- Seals the nose of an underwater scooter's tube and houses its charging port. Datum: axis and tube end, z 0, nose up.
- Tube: bore Ø56.8 to a ledge at z −14, then Ø55.4; a key below it, 10 wide, reaches in to x 25. Two 53 × 2 O-rings.
- Port cap: M26 × 1.5, z 6 to 13; its rim lands at z 16.4, over a 26 × 2 O-ring.
- Light ring, bore Ø33.4, z 12 to 20, bonded and lit by lamps below.
- Nose shell over it, Ø55.2 inside at z 2. The contact pins pass up through the floor of its plug bay, whose underside lies at z 2.9.
- Board, Ø48, top at z −4.5; three 2.2 mm screws on radius 14.8, at 0°, 120° and 240°.
- USB-C shell 8.94 × 3.26 at x −7.1. Four Ø1.2 pins with Ø2 collars, radius 22.4, at ±4° and ±12°.
- Centre: M4 screw in a Ø6 × 4 spacer, 6 × 1 O-ring, 155 N.
- A lock slider bears at radius 17.5 on the −y side, with a Ø2 ball clicking at two places 23° apart.
- 0.6 MPa outside; 20,000 a year.

Lamps below must light a ring above, so the whole piece is clear polycarbonate, which is also tough.

The deck is 4 mm thick, as is the spacer that bears the screw. As a disc of 24.4 mm radius held at its rim, it sees 0.75 × 0.6 × 24.4² / 4² = 16.7 MPa there at 60 m, and the screw's 155 N adds 3 × 155 / (2π × 4²) = 4.6 MPa, about 21 in all. The neck stiffens it, but the holes raise the stress, so a pressure test must confirm it.

The skirt seats on the tube's ledge. Its grooves have a 53.6 mm floor, which squeezes the cord by 20%. The spigot is moulded with stock and turned, so no parting line crosses a seal; the port's thread is turned too.

The neck rises to z 16.4 as the cap's seat and carries light to the ring. On its flank a raised track has two notches for the ball. A fork below fits over the key and sets the angle. Three bosses take the board's screws, and a raised pad holds the potting round the pins.

CAD program (FreeCAD, mm):

```python
"""Nose bulkhead. Clear, so that the lamps under it light the ring through its neck."""

import math
import FreeCAD as App
import Part
from FreeCAD import Vector

HULL_R = 30
SEAL_R = 28.4  # the tube's bore
NOSE_BORE = 14
KEY_W = 10
FACE_SEAL_R, FACE_SEAL_T = 4.25, 0.8  # recess for an O-ring 6 x 1, under the centre screw
SPIGOT_R = SEAL_R - 0.05
GROOVE_R, GROOVE_W = SEAL_R - 1.6, 2.7  # for O-rings 53 x 2
NOSE_INSIDE = ((27.6, 2), (22.1, 16.6))
CONTACT_R, CONTACTS = 22.4, (-12, -4, 4, 12)
CONTACT_D = 1.2
CONTACT_COLLAR = (2, 0.8)
DECK_TOP, DECK_BOTTOM, SKIRT_R = 2, -2, 24.4
NOSE_GROOVES = (-11, -5.8)
FORK_R, FORK_W, FORK_H = 27.4, 22, 2.5
NECK_R, NECK_H = 16.6, 16.4
CAP_THREAD, CAP_PITCH, CAP_THREAD_AT = 26, 1.5, (6, 13)
NECK_THREAD_AT, NECK_MOUTH_R = (5, CAP_THREAD_AT[1] - 1), CAP_THREAD / 2 + 0.15  # the mouth clears the cap's plain shank
USB_X = -7.1
USB_SHELL = (8.94, 3.26)
SPACER_D = 6
PORT_GAP = 2.5
PORT_SCREW_R = 14.8
PORT_SCREWS = (0, 120, 240)
SLIDER_SWING = 23
SHUTTER_SPAN = 40
TRACK_R = 17.5
SHOE_T = 4.8
BALL_D = 2
DETENT_DEPTH = 0.35
BALL_R = TRACK_R - DETENT_DEPTH + BALL_D / 2


def polar(r, angle):
    return r * math.cos(math.radians(angle)), r * math.sin(math.radians(angle))


def circle_of(r, angles, z=0):
    """Places on a bolt circle."""
    return [Vector(*polar(r, a), z) for a in angles]


def outline(points):
    """A closed face on XZ. A point's third number is the radius of the arc that leads to it, clockwise if positive."""
    edges = []
    for a, b in zip(points, points[1:] + points[:1]):
        start, end = Vector(a[0], 0, a[1]), Vector(b[0], 0, b[1])
        if len(b) > 2:
            chord = end - start
            sagitta = abs(b[2]) - math.sqrt(b[2] ** 2 - (chord.Length / 2) ** 2)
            side = Vector(-chord.z, 0, chord.x) * (math.copysign(sagitta, b[2]) / chord.Length)
            edges.append(Part.Arc(start, (start + end) * 0.5 + side, end).toShape())
        else:
            edges.append(Part.LineSegment(start, end).toShape())
    return Part.Face(Part.Wire(edges))


def band(r0, r1, z0, z1):
    """The section of a plain ring."""
    return outline([(r0, z0), (r1, z0), (r1, z1), (r0, z1)])


def sector(points, middle, half):
    """A section, turned to where a revolve of twice the angle half begins."""
    return outline(points).rotated(Vector(0, 0, 0), Vector(0, 0, 1), middle - half)


def revolve(face, angle=360):
    return face.revolve(Vector(0, 0, 0), Vector(0, 0, 1), angle)


def fork_section(side, inset, z):
    """One prong of the fork, on the side +1 or -1 of the key."""
    r0, r1 = SKIRT_R + 0.6 + inset, FORK_R - inset
    y0, y1 = (KEY_W + 0.3) / 2 + inset, FORK_W / 2 - inset

    def at(r, angle):
        x, y = polar(r, angle)
        return Vector(x, side * y, z)

    inner = [math.degrees(math.asin(y / r0)) for y in (y0, y1)]
    outer = [math.degrees(math.asin(y / r1)) for y in (y0, y1)]
    a, b = at(r0, inner[0]), at(r1, outer[0])
    c, d = at(r1, outer[1]), at(r0, inner[1])
    return Part.Wire([
        Part.LineSegment(a, b).toShape(),
        Part.Arc(b, at(r1, sum(outer) / 2), c).toShape(),
        Part.LineSegment(c, d).toShape(),
        Part.Arc(d, at(r0, sum(inner) / 2), a).toShape(),
    ])


def usb_section(inset, z):
    """A slot along y."""
    r = (USB_SHELL[1] + 0.25) / 2 - inset
    y = (USB_SHELL[0] - USB_SHELL[1]) / 2
    a, b = Vector(USB_X + r, -y, z), Vector(USB_X + r, y, z)
    c, d = Vector(USB_X - r, y, z), Vector(USB_X - r, -y, z)
    return Part.Wire([
        Part.LineSegment(a, b).toShape(),
        Part.Arc(b, Vector(USB_X, y + r, z), c).toShape(),
        Part.LineSegment(c, d).toShape(),
        Part.Arc(d, Vector(USB_X, -y - r, z), a).toShape(),
    ])


NECK_MINOR_R = (CAP_THREAD - CAP_PITCH) / 2
NECK_MOUTH = [(NECK_MOUTH_R + 0.15, NECK_H), (NECK_MOUTH_R, NECK_H - 0.3), (NECK_MOUTH_R, NECK_THREAD_AT[1] + 0.15), (CAP_THREAD / 2, NECK_THREAD_AT[1])]
NECK_BORE = [*NECK_MOUTH, (CAP_THREAD / 2, NECK_THREAD_AT[0]), (NECK_MINOR_R, NECK_THREAD_AT[0] - 0.5)]
TRACK_SPAN = SHUTTER_SPAN + SLIDER_SWING / 2
DETENTS = (-90 + SLIDER_SWING / 2, -90 - SLIDER_SWING / 2)
CONTACT_PAD = [(CONTACT_R - 2.4, DECK_TOP), (CONTACT_R + 2.4, DECK_TOP), (CONTACT_R + 2.2, DECK_TOP + CONTACT_COLLAR[1]), (CONTACT_R - 2.2, DECK_TOP + CONTACT_COLLAR[1])]
TAPER = math.tan(math.radians(1))

bulkhead = revolve(outline([(SPACER_D / 2 + 0.05, DECK_BOTTOM), (SKIRT_R - 0.5, DECK_BOTTOM), (SKIRT_R, DECK_BOTTOM - 0.5, 0.5),
                            (SKIRT_R + 0.2, -NOSE_BORE), (SPIGOT_R - 0.2, -NOSE_BORE),
                            (SPIGOT_R, 0.8 - NOSE_BORE), (SPIGOT_R, -0.2), (NOSE_INSIDE[0][0] - 0.05, -0.2),
                            (NOSE_INSIDE[0][0] - 0.1, DECK_TOP - 0.4), (NOSE_INSIDE[0][0] - 0.5, DECK_TOP),
                            (NECK_R + 0.8, DECK_TOP), (NECK_R + 0.12, DECK_TOP + 0.7, 0.72), (NECK_R - 0.04, NECK_H), *NECK_BORE,
                            (NECK_MINOR_R - 0.08, DECK_TOP + 0.7), (NECK_MINOR_R - 0.8, DECK_TOP, 0.75),
                            (FACE_SEAL_R + 0.03, DECK_TOP), (FACE_SEAL_R, DECK_TOP - FACE_SEAL_T), (SPACER_D / 2 + 0.1, DECK_TOP - FACE_SEAL_T)]))
for z in NOSE_GROOVES:
    bulkhead = bulkhead.cut(revolve(band(GROOVE_R, HULL_R, z, z + GROOVE_W)))

# track for the slider, with a notch at each end of its travel
track = revolve(sector([(NECK_R - 1, DECK_TOP), (TRACK_R, DECK_TOP), (TRACK_R - 0.05, DECK_TOP + SHOE_T + 0.3), (NECK_R - 1, DECK_TOP + SHOE_T + 1.5)],
                       -90, TRACK_SPAN), 2 * TRACK_SPAN)
bulkhead = bulkhead.fuse(track).removeSplitter()
for p in circle_of(BALL_R, DETENTS, DECK_TOP):
    bulkhead = bulkhead.cut(Part.makeCone(BALL_D / 2 - 0.02, BALL_D / 2 + 0.06, SHOE_T + 2, p))

# fork over the hull's key
for side in (1, -1):
    prong = Part.makeLoft([fork_section(side, 0, -NOSE_BORE), fork_section(side, FORK_H * TAPER, -NOSE_BORE - FORK_H)], True)
    bulkhead = bulkhead.fuse(prong)

for p in circle_of(PORT_SCREW_R, PORT_SCREWS, DECK_BOTTOM - PORT_GAP):
    bulkhead = bulkhead.fuse(Part.makeCone(2.3, 2.4, PORT_GAP, p))
    bulkhead = bulkhead.cut(Part.makeCone(0.93, 0.87, 5.6, p))

# the contacts' collars are sunk and potted in a pad, which reaches up to the bay's floor
pad = revolve(sector(CONTACT_PAD, 0, CONTACTS[-1] + 6), 2 * (CONTACTS[-1] + 6))
bulkhead = bulkhead.fuse(pad).removeSplitter()
for p in circle_of(CONTACT_R, CONTACTS, DECK_TOP):
    bulkhead = bulkhead.cut(Part.makeCylinder(CONTACT_COLLAR[0] / 2 + 0.1, CONTACT_COLLAR[1], p))
    bulkhead = bulkhead.cut(Part.makeCone(CONTACT_D / 2 + 0.03, CONTACT_D / 2 + 0.08, DECK_TOP - DECK_BOTTOM, Vector(p.x, p.y, DECK_BOTTOM)))

usb = Part.makeLoft([usb_section(0, DECK_BOTTOM), usb_section((DECK_TOP - DECK_BOTTOM) * TAPER, DECK_TOP)], True, True)
bulkhead = bulkhead.cut(usb)

result = bulkhead.removeSplitter()
Part.show(result)
```
